Between a drive wheel's tyre and its bearings sits this rotating part, which also closes the oil space. All positions are from the tyre's mid-plane, positive toward the motor.

Two bearing cups, 110 mm outside and 16 wide, lie at 3 to 19 and 23 to 39. An internal gear, 188 mm outside, fills −25 to 0 and is held by ten M5 screws and four 6 mm pins on a 175 mm circle, the screws starting at 18° and the pins at 9°. A 190 × 13 mm seal sits at −40 to −27; another seal runs over a 120 mm diameter between 24 and 40. The tyre's iron rim has a 202 mm bore and bears at 24, with ten M8 screws on 188 mm starting at 0°.

It passes 14.7 kN radially, 2.9 kN sideways and 405 N m at peak. Yearly need: 400.

I make the hub a closed bell, so that the tyre can leave without opening the oil. Ductile iron is sand-cast to the rough shape and turned all over.

The web runs from 0 to 24 mm and takes both screw circles from opposite faces. M8 and M5 screws alternate every 18°, so their blind holes don't meet, and no hole leads oil out. The gear sits in a 188 mm bore against the web, with the seal's 190 mm seat in front of it. That leaves a 6 mm wall under the tyre's rim, which supports it from outside.

Both cup seats are 109.96 mm, a press fit, and are ground in one holding with the 201.96 mm pilot, so the tyre runs true to the bearings. A 4 mm wide shoulder of 102 mm bore separates the cups and takes their thrust. Round the outer cup the neck is 120 mm, a 5 mm wall that carries the second seal's sleeve.

The model, in CadQuery:

```python
"""Wheel hub."""

import math
import cadquery as cq

PITCH = {5: 0.8, 8: 1.25}
DRILL_POINT = 140
SLIP = 0.04  # comes off a spigot or a shaft that is pushed in by hand
PRESS = 0.04
EDGE_BREAK = 0.4  # also the lead-in for a spring pin

WHEEL_W = 80
BEARING_OUTSIDE, BEARING_W = 110, 20
WHEEL_SEAL_D, WHEEL_SEAL_W = 190, 13
FLANGE_SEAL_SHAFT = 120
CONE_X, HUB_SHOULDER = -1, 4
CUP_X = CONE_X + BEARING_W
HUB_D, RIM_X, RING_GEAR_D, CUP_SEAT = 202, 24, 188, BEARING_OUTSIDE - PRESS
RING_GEAR_X = 0
SHOULDER_D = 102
HUB_PIN_D = 6
EDGE, BORE_EDGE, STEP_EDGE = 1, 0.5, 0.45


def core_size(size, depth):
    """Diameter and depth of the drill that goes before a tap."""
    pitch = PITCH[size]
    return round(size - pitch + 0.001, 1), depth + 2 * pitch


def turned(points):
    """A solid revolved about z from (radius, z) points."""
    return cq.Workplane("XZ").polyline(points).close().revolve(360, (0, 0), (0, 1))


def tapped(size, depth):
    """A blind thread with its core hole, going down from the origin."""
    core, deep = core_size(size, depth)
    tip = core / 2 / math.tan(math.radians(DRILL_POINT / 2))
    return turned([(0, 0), (size / 2, 0), (size / 2, -depth), (core / 2, -depth), (core / 2, -deep), (0, -deep - tip)])


def hole_circle(tool, radius, count, first, z):
    """Copies of a hole's solid on a circle at height z."""
    return (
        cq.Workplane("XY", origin=(0, 0, z))
        .polarArray(radius, first, 360, count)
        .eachpoint(lambda place: tool.val().moved(place), True)
    )


hub_r, spigot_r = (HUB_D - SLIP) / 2, FLANGE_SEAL_SHAFT / 2
seal_r, gear_r, cup_r, shoulder_r = WHEEL_SEAL_D / 2, RING_GEAR_D / 2, CUP_SEAT / 2, SHOULDER_D / 2
low, high = -WHEEL_W / 2, WHEEL_W / 2
seal_x, shoulder_x = low + WHEEL_SEAL_W, CUP_X + HUB_SHOULDER

hub = turned([
    # outside
    (hub_r - EDGE, low), (hub_r, low + EDGE),
    (hub_r, RIM_X - EDGE), (hub_r - EDGE, RIM_X),
    (spigot_r, RIM_X),
    (spigot_r, high - EDGE), (spigot_r - EDGE, high),
    # bearing seats and the shoulder between them
    (cup_r + BORE_EDGE, high), (cup_r, high - BORE_EDGE),
    (cup_r, shoulder_x),
    (shoulder_r + BORE_EDGE, shoulder_x), (shoulder_r, shoulder_x - BORE_EDGE),
    (shoulder_r, CUP_X + BORE_EDGE), (shoulder_r + BORE_EDGE, CUP_X),
    (cup_r, CUP_X),
    (cup_r, RING_GEAR_X + BORE_EDGE), (cup_r + BORE_EDGE, RING_GEAR_X),
    # ring gear and wheel seal seats
    (gear_r, RING_GEAR_X),
    (gear_r, seal_x + STEP_EDGE), (gear_r + STEP_EDGE, seal_x),
    (seal_r, seal_x),
    (seal_r, low + BORE_EDGE), (seal_r + BORE_EDGE, low),
])

rim_thread = tapped(8, 14.5)
ring_gear_thread = tapped(5, 12).rotate((0, 0, 0), (1, 0, 0), 180)
pin_r = HUB_PIN_D / 2
pin_hole = turned([(0, 0), (pin_r + EDGE_BREAK, 0), (pin_r, EDGE_BREAK), (pin_r, 10.5), (0, 10.5)])

result = (
    hub
    .cut(hole_circle(rim_thread, 94, 10, 0, RIM_X))
    .cut(hole_circle(ring_gear_thread, 87.5, 10, 18, RING_GEAR_X))
    .cut(hole_circle(pin_hole, 87.5, 4, 9, RING_GEAR_X))
)
```
